- The bolt of a motor lock. It slides 12 mm into a 22 mm square opening in the loader.
- Datum: the bolt's centre line, at the housing wall it butts against; mm.
- Wall: two M4 threads, 10.5 deep, at (-4, -4) and (4, 4). They can be reached only from the bolt's free end.
- Free end: carries a plate 19.05 square and 3.1 thick, held by two M3 at (-4.5, 4.5) and (4.5, -4.5). The plate's outer face lies 41.8 from the wall.
- Load: 100 N inward along the centre line.
- The bolt must shift about 0.2 sideways on the wall, to be set to a gauge.
- Cleanroom air, wiped with isopropanol. 400 a year, at low cost.

Stock 19.05 mm square aluminium bar fits the opening with almost 1.5 mm on each side, so the four long faces need no machining. The bar is cut to 38.7 mm, faced and drilled from both ends, then anodised. At 100 N the stress is under 1 MPa, so strength decides nothing.

The screws have to enter from the free end. Two 8 mm counterbores, 17.6 mm deep, let stock M4 x 30 screws with spring washers reach the wall with 8 mm of thread, two diameters. The bores leave 1.5 mm of wall to the bar's faces.

The holes are 4.5 mm for a 4 mm screw. That gives 0.25 mm of play all round for setting the arm to the gauge before tightening. The end plate's two M3 holes use the other diagonal, 3 mm clear of the counterbores.

The model, in CadQuery:

```python
"""Arm."""

import cadquery as cq

M4_CLEAR = 4.5
M4_BORE = 8
M3_DEEP = 7
ARM_A = 19.05
ARM_L = 38.7
ARM_HOLES, ARM_BORE = [(-4, -4), (4, 4)], 17.6  # the play in these holes lets the arm be set to a gauge
END_HOLES = [(-4.5, 4.5), (4.5, -4.5)]

arm = (
    cq.Workplane("XY")
    .box(ARM_A, ARM_A, ARM_L, centered=(True, True, False))
    .faces(">Z")
    .workplane()
    .pushPoints(ARM_HOLES)
    .cboreHole(M4_CLEAR, M4_BORE, ARM_BORE)
    .faces(">Z")
    .workplane()
    .pushPoints(END_HOLES)
    .hole(3, M3_DEEP + 1)
)

result = arm
```
